A slipping clutch protects the gearbox that swings a robot's flippers. Its steel gear has a flat web, gripped from both sides. Design the friction piece that goes on each side.

1. Each side must hold 25 N m under an axial force of 3.6 kN, then slip without damage. Slipping is slow and occasional.
2. It lies on a flat flange 55 mm across, round a boss of 35.6 mm.
3. It enters a recess in the gear, 55.5 mm across and at least 3.5 deep, with 0.6 mm left in the corner at the web.
4. The flange is 2.5 mm thick and carries a seal on its rim, so it may stand no more than 0.3 mm out of the recess.
5. The faces run dry.
6. Two per robot, 500 a year.

A flat ring does this, so I have it cut by water jet from 1 mm friction lining sheet. At 1 mm, the 2.5 mm flange ends flush with the mouth of a 3.5 mm recess, and its seal stays inside.

I use nearly all the radial room. The 54 mm outside passes the corner of the recess, whose flat ends at 54.3 mm. The 36.2 mm bore clears the boss by 0.3 mm all round. The mean radius is then 22.5 mm, and holding 25 N m needs a friction coefficient of 25 000 / (3600 x 22.5) = 0.31. The area is 1261 mm², so the pressure is 2.9 MPa. Phenolic laminate gives only about 0.25 dry on steel, so each side would slip at about 20 N m, 5 N m short. I therefore choose a friction lining with a coefficient of about 0.35 dry on steel and a rated pressure of at least 3 MPa; that holds 28 N m. The ring is bonded to the flange, and all the slipping happens on the steel web.

CAD program (CadQuery, mm):

```python
"""Clutch lining, cut from friction lining sheet: about 0.35 dry on steel, rated for at least 3 MPa."""

import cadquery as cq

LINING = (36.2, 54, 1)


def tube(bore, d, high):
    return cq.Workplane("XY").circle(d / 2).circle(bore / 2).extrude(high)


result = tube(*LINING)
```
